An encoder rides on the tail of a motor shaft, and its body must be kept from turning without being forced out of line. From the shaft's axis, the fixed shield offers two M3 threads at (±49.5, 0). The encoder's face lies about level with them. It has a 14.95 mm pilot and three M2.5 threads at 12 mm radius, at 90, 210 and 330 degrees. It bears only out to 15 mm radius; beyond that the 36 mm body stands 1 mm back. The encoder weighs about 90 g. Its shaft runs out by a few hundredths of a millimetre, and moves about 0.15 mm endwise as the motor warms. Any twist of the body reads as a position error. The enclosure's walls stand 54.8 mm from the axis on both sides. One for each of 5,000 motors a year.

The link has to be stiff round the axis and soft in every other direction, without joints that could rattle. A flat gimbal does this in one piece: 0.4 mm stainless spring steel 301, stamped from hard strip.

Windows and 0.8 mm slits leave two pairs of beams, each 1 mm wide and over 30 mm long. One pair joins the screw ears to a frame, and the other joins the frame to the centre. Torque pulls the beams along their length, where they are stiff. Sideways run-out bends one pair or the other, and endwise growth bends all four across their 0.4 mm thickness.

The 15 mm bore fits the encoder's pilot with 0.05 mm of play and centres the arm, so the screw holes can be plain clearance. The ears end 53.5 mm from the axis, inside the walls.

The part in CadQuery (millimetres):

```python
"""Torque arm. A flat gimbal between encoder and rear shield: two pairs of thin beams are stiff round the axis, and yield to the shaft's run-out and growth."""

import math
import cadquery as cq

CLEARANCE = {2: 2.4, 2.5: 2.9, 3: 3.4, 4: 4.5, 5: 5.5, 8: 8.4}  # ISO 273
ARM_SCREW_X = 49.5
ARM_T = 0.4
ARM_BORE = 15
ARM_CORNER = [(ARM_SCREW_X + 4, 6, 3), (36, 6, 5), (28, 3.5, 5), (24.3, 3.5, 0.5), (24.3, 23.2, 4)]
ARM_WINDOW = [(16, 15.5, 0.5), (2.5, 15.5, 0.4), (2.5, 14.3, 0.4), (14.8, 6, 2)]
ARM_SLIT, ARM_SLIT_X, ARM_SLIT_Y = 0.8, (22.9, 16.5), (15.6, 16.9)  # width, and the ends of the upright and the level pair
ENCODER_SCREW_R = 12
ENCODER_ANGLES = (90, 210, 330)


def polar(radius, angle):
    return radius * math.cos(math.radians(angle)), radius * math.sin(math.radians(angle))


def turned(corners, angle):
    """The corners turned about the origin."""
    c, s = polar(1, angle)
    return [(x * c - y * s, x * s + y * c, r) for x, y, r in corners]


def with_left(corners):
    """The right half of an outline and its mirror image."""
    return corners + [(-x, y, r) for x, y, r in reversed(corners)]


def with_lower(corners):
    """The upper half of an outline and its mirror image."""
    return [(x, -y, r) for x, y, r in reversed(corners)] + corners


def bends(corners):
    """For each corner, the start, middle and end of its arc."""
    for before, corner, after in zip(corners[-1:] + corners, corners, corners[1:] + corners):
        here, radius = cq.Vector(*corner[:2]), corner[2]
        a = (cq.Vector(*before[:2]) - here).normalized()
        b = (cq.Vector(*after[:2]) - here).normalized()
        half = math.acos(a.dot(b)) / 2
        reach = radius / math.tan(half)
        yield here + a * reach, here + (a + b).normalized() * (radius / math.sin(half) - radius), here + b * reach


def outline(corners):
    """A closed wire of straight sides with rounded corners."""
    arcs = list(bends(corners))
    last = arcs[-1][-1]
    wire = cq.Workplane("XY").moveTo(last.x, last.y)
    for start, middle, end in arcs:
        wire = wire.lineTo(start.x, start.y).threePointArc((middle.x, middle.y), (end.x, end.y))
    return wire.close()


ARM_OUTLINE = with_left(with_lower(ARM_CORNER))
ARM_SCREWS = [(ARM_SCREW_X, 0), (-ARM_SCREW_X, 0)]
ENCODER_SCREWS = [polar(ENCODER_SCREW_R, a) for a in ENCODER_ANGLES]
ARM_WINDOWS = [turned(with_lower(ARM_WINDOW), angle) for angle in (0, 180)]

arm = outline(ARM_OUTLINE).moveTo(0, 0).circle(ARM_BORE / 2).extrude(ARM_T)
for window in ARM_WINDOWS:
    arm = arm.cut(outline(window).extrude(ARM_T))

x, y = ARM_SLIT_X
arm = arm.pushPoints([(x, 0), (-x, 0)]).slot2D(2 * y + ARM_SLIT, ARM_SLIT, 90).cutThruAll()
x, y = ARM_SLIT_Y
arm = arm.pushPoints([(0, y), (0, -y)]).slot2D(2 * x + ARM_SLIT, ARM_SLIT).cutThruAll()

for holes, size in ((ARM_SCREWS, 3), (ENCODER_SCREWS, 2.5)):
    arm = arm.pushPoints(holes).circle(CLEARANCE[size] / 2).cutThruAll()

result = arm
```
